- Two sprung wheel carriers of a small driverless vehicle swing on this piece, one on each side, by about 4 degrees.
- Datum: the vehicle's middle plane. A welded steel channel, 3 mm thick and 200 wide outside, has a 20.2 hole in each wall for it.
- From each wall outward come a 1 mm shim and a carrier hub 106 long over its flanged bronze bushes, bore 20. Each hub needs 0.5 mm of end play and must come off outward with one tool.
- Load on each side: 400 N in any direction square to the axis, 122 mm outside the wall.
- A 9.5 kg battery butts against its middle.
- Dry halls, some dust. 50 a year.

Both carriers must swing about one line. Two stub axles would each have to be aligned in welding, so a single bar runs through both walls. It is S235, which welds to the channel without care for hardening.

At the wall the load gives 400 N x 122 mm = 49 N m. A 19.95 bar has a section modulus of 780 mm3, so it sees 63 MPa. The 0.05 under the bushes' nominal bore is running play, and the bar is ground between centres to hold it over the whole length.

The length follows from the stack: 200 + 2 x (1 + 106 + 0.5) = 415. A washer screwed hard against each end therefore leaves the hub its 0.5 of play. Each end has an M6 thread 13 deep for that screw, and a 0.8 chamfer that leads the bushes on.

CAD program (CadQuery, mm):

```python
"""Cross shaft. It lies along z from one end at z = 0; the vehicle's middle plane is at z = 207.5."""

import cadquery as cq

BAY_W = 200
PIVOT_D = 20
BUSH_FLANGE_T = 2
HUB_L = 102
HUB_PLAY = 0.5
SHIM_T = 1
SHAFT_THREAD = 13
SHAFT_L = BAY_W + 2 * (SHIM_T + HUB_L + 2 * BUSH_FLANGE_T + HUB_PLAY)
PITCH = {2.5: 0.45, 3: 0.5, 4: 0.7, 5: 0.8, 6: 1, 8: 1.25, 10: 1.5}
TAP_DRILL = {2.5: 2.05, 3: 2.5, 4: 3.3, 5: 4.2, 6: 5, 8: 6.8, 10: 8.5}


def tapped(body, face, m, depth):
    """A blind thread down from the middle of a face, drilled two pitches deeper."""
    return body.faces(face).workplane().cboreHole(TAP_DRILL[m], m, depth, depth + 2 * PITCH[m])


r = PIVOT_D / 2 - 0.025
part = cq.Workplane("XY").circle(r).extrude(SHAFT_L).faces("<Z or >Z").edges().chamfer(0.8)
part = tapped(part, ">Z", 6, SHAFT_THREAD)
part = tapped(part, "<Z", 6, SHAFT_THREAD)

result = part
```
